This is the compartment in which the robot carries one order, up to 10 kg and 230 × 200 × 270 mm. Guests reach in from the front; drinks get spilt.

Datum: robot's vertical axis and floor.

- Shelf: 528 high, 4.2 mm tapping screws from below at ±100, 110 forward and 70 back. A 10 mm hole on the centre line, 50 forward, clears the stub of the liner's sprue.
- Top plate: 880 high. The door's arms hang down to 844.
- Frame posts: 145 to each side.
- Door: inner face at 201 radius, 630 high; a foam seal, 8 mm when squeezed, lies before it.
- Lock magnet: 25 across, 25 long, M4 from behind, centre 650 high, face 195 forward.
- Door switch: 25 high, 8 wide, 12 deep, face 1.5 behind the magnet's. Its M3 screw lies 23.5 right of the magnet's centre and 8.5 lower, a locating peg 8 below that.

The opening's lower edge must be at least 600 high. 2,000 a year.

Spills call for a tub without joints, so the liner is one ABS moulding with 3 mm walls. It holds liquid up to the lowest drilled hole, at 632 mm, nearly 90 mm above its floor.

Inside it is 270 mm wide and 235 mm deep at the sides, with 366 mm under the door's arms, which rise with the top plate. The walls lean out by 0.6° for the mould and still pass the posts by 2.8 mm at the top. The front is round, of 192 mm radius at the floor, which leaves the seal its 8 mm.

The opening starts at 668 mm and reaches up to a top plate at 945 mm. That makes it 277 mm high, enough for stiff 270 mm boxes. Under a plate at 880 mm it is only 212 mm high, and the tallest order, if stiff, misses by 58 mm. A lower lip can't make that up: even at the door's lower edge, 630 mm high, it would leave only 250 mm. So the liner's top is 65 mm higher, and doesn't fit under a plate at 880 mm. The top plate's designer is asked to raise the plate by 65 mm, with the door's hinge and drive on it. The door's designer is asked to let the door grow upward by as much; its lower edge stays at 630 mm, so that it still covers the seal and the magnet. Frame posts, cap and outer shells must follow, and the robot grows from 970 to 1035 mm. The opening's side edges lean 3.5°, so that the mould's halves shut at an angle and don't rub.

A recess in the front wall takes the magnet. A step beside it, 11.5 mm further out, takes the switch. Four ribs 12 mm high and 60 mm apart carry the floor on the shelf.

The model, in build123d:

```python
"""Liner."""

from functools import cache
from math import cos, degrees, radians, tan
from build123d import *

WALL = 3
SEAM = 0.5
DRAFT = 1
INSIDE_ROUND = WALL / 2  # where two moulded walls meet
SILL_Z = 630
ROOF_Z = 945  # the top plate, raised by 65 so that a stiff box 270 high passes the opening
SHELF_TOP = 528
LINER_Z, LINER_HALF, LINER_BACK_Y, LINER_R, LINER_ROUND, LINER_DRAFT = 540, 138, 106, 192, 25, 0.6
LINER_TOP, LINER_LIP_Z = ROOF_Z - SEAM, 668
MOUTH_CORNER, MOUTH_SPLAY, MOUTH_LEAN = (129, -140), 50, 3.5  # at the sill; its edges stand square to the wall, and lean back so that the mould shuts at an angle
LINER_RIBS = (-110, -50, 10, 70)
LINER_FEET = [(x, y) for x in (-100, 100) for y in (LINER_RIBS[0], LINER_RIBS[-1])]
LINER_GATE = (0, LINER_RIBS[1])
PILOT = 3.4  # for 4.2 mm screws in plastic
SENSOR_SIZE = (25, 8, 12)
SENSOR_PEG = -8
PEG_HOLE = 3
LOCK_Z = 650
LOCK_L = 25
FLUTE_Y = -168.8
FLUTE_HALF = 18
SHUT_X, SHUT_GAP, SHUT_HEAD, LEDGE_HALF = 23.5, 1.5, 8.5, 32  # the switch beside the lock loses the steel plate on the door once that lifts by 1 mm
LEDGE_OUT = LOCK_L - SHUT_GAP - SENSOR_SIZE[2]
CLEAR = {3: 3.4, 4: 4.5, 5: 5.5, 6: 6.6}
FAR = 1200
SIDES = (-1, 1)


def slope(degrees):
    return tan(radians(degrees))


def slab(x=(-FAR, FAR), y=(-FAR, FAR), z=(-FAR, FAR)):
    return Solid.make_box(*(max(v) - min(v) for v in (x, y, z)), Plane((min(x), min(y), min(z))))


def boss(at, along, d, length=70):
    """A boss from its seat into the wall that carries it."""
    return Solid.make_cone(d / 2, d / 2 + length * slope(0.6), length, Plane(at, z_dir=along))


def rod(at, along, d, length):
    return Solid.make_cylinder(d / 2, length, Plane(at, z_dir=along))


LOCK = Plane((0, FLUTE_Y - (LOCK_Z - LINER_Z) * slope(LINER_DRAFT), LOCK_Z), x_dir=(1, 0, 0), z_dir=(0, -1, -slope(LINER_DRAFT)))
SHUT = Plane(LOCK.from_local_coords((SHUT_X, -SHUT_HEAD, LEDGE_OUT)), x_dir=LOCK.y_dir, z_dir=LOCK.z_dir)  # the seat of the switch beside the lock


def liner_plan(z, inset):
    grow = (z - LINER_Z) * slope(LINER_DRAFT) - inset
    with BuildSketch(Plane.XY.offset(z)) as plan:
        Circle(LINER_R + grow)
        with Locations((0, LINER_BACK_Y + grow - 200)):
            RectangleRounded(2 * (LINER_HALF + grow), 400, LINER_ROUND + grow, mode=Mode.INTERSECT)
        fillet(plan.vertices().filter_by(lambda v: v.Y < -100), 12 + grow)
    return plan.sketch


def flute_plan(z, inset, half, out):
    """A recess in the liner's front wall: the deep one takes the lock, the wide one its switch."""
    grow = (z - LINER_Z) * slope(LINER_DRAFT) - inset
    with BuildSketch(Plane.XY.offset(z)) as plan, Locations((0, FLUTE_Y - out - grow - 30)):
        RectangleRounded(2 * (half - grow), 60, 4.5 - grow)
    return plan.sketch


@cache
def tub(inset=0):
    with BuildPart() as body:
        loft([liner_plan(z, inset) for z in (LINER_Z + inset, LINER_TOP + 60)], ruled=True)
        fillet(body.edges().group_by(Axis.Z)[0], 8 - inset)
        for half, out in ((FLUTE_HALF, 0), (LEDGE_HALF, LEDGE_OUT)):
            loft([flute_plan(z, inset, half, out) for z in (LINER_Z - 10, LINER_LIP_Z + 40)], ruled=True, mode=Mode.SUBTRACT)
    return body.part


def mouth(grow=0):
    (x, y), low = MOUTH_CORNER, LINER_LIP_Z - grow
    with BuildPart() as prism:
        for rise in (0, 350):
            wide = x + (grow + rise * slope(MOUTH_LEAN)) / cos(radians(MOUTH_SPLAY))
            back, front = ((wide + out * slope(MOUTH_SPLAY), y - out) for out in (-30, 120))
            with BuildSketch(Plane.XY.offset(low + rise)):
                Polygon((-front[0], front[1]), front, back, (-back[0], back[1]), align=None)
        loft(ruled=True)
        fillet(prism.edges().group_by(Axis.Z)[0].filter_by(Axis.X, reverse=True), 8 + grow)
    return prism.part


def liner_room():
    """The inside of the tub; the corners beside and under the lock's recess are rounded."""
    at_foot = lambda p: p.Y < FLUTE_Y + 2 * WALL and abs(p.X) < LEDGE_HALF + 2 * WALL and p.Z < LINER_Z + 3 * WALL
    corners = [(s * x, y, SILL_Z) for s in SIDES for x, y in ((FLUTE_HALF + WALL, FLUTE_Y - LEDGE_OUT + WALL), (LEDGE_HALF + WALL, WALL - LINER_R))]
    with BuildPart() as room:
        add(tub(WALL))
        foot = [e for e in room.edges() if all(at_foot(e @ t) for t in (0, 0.5, 1))]
        fillet(foot + [room.edges().sort_by_distance(corner)[0] for corner in corners], INSIDE_ROUND)
    return room.part


def liner_moulding():
    """A tub, clear inside 270 wide, 366 high under the door's arms and 235 to 290 deep, which holds spills up to its lowest drilled hole, at 632."""
    with BuildPart() as liner:
        add(tub() & slab(z=(0, LINER_TOP)))
        add(liner_room(), mode=Mode.SUBTRACT)
        add(mouth(), mode=Mode.SUBTRACT)
        for y in LINER_RIBS:  # ribs that stand on the shelf
            with BuildSketch(Plane.XY.offset(SHELF_TOP)), Locations((0, y)):
                Rectangle(2 * LINER_FEET[-1][0], 1.6)
            extrude(amount=LINER_Z - SHELF_TOP + 0.5, taper=-DRAFT)
        add(boss((*LINER_GATE, SHELF_TOP), (0, 0, 1), 4.5, LINER_Z - SHELF_TOP + 0.5))
        for x, y in LINER_FEET:
            add(boss((x, y, SHELF_TOP), (0, 0, 1), 8.5, LINER_Z - SHELF_TOP + 0.5))
            add(rod((x, y, SHELF_TOP), (0, 0, 1), PILOT, LINER_Z - SHELF_TOP + 0.6), mode=Mode.SUBTRACT)
    return liner.part


LINER_HOLES = [(LOCK, CLEAR[4]), (SHUT, CLEAR[3]), (SHUT.shift_origin(SHUT.from_local_coords((SENSOR_PEG, 0))), PEG_HOLE)]

with BuildPart() as liner:
    add(liner_moulding())
    for seat, d in LINER_HOLES:
        with Locations(seat):
            Cylinder(d / 2, 10, mode=Mode.SUBTRACT)

result = liner.part
```
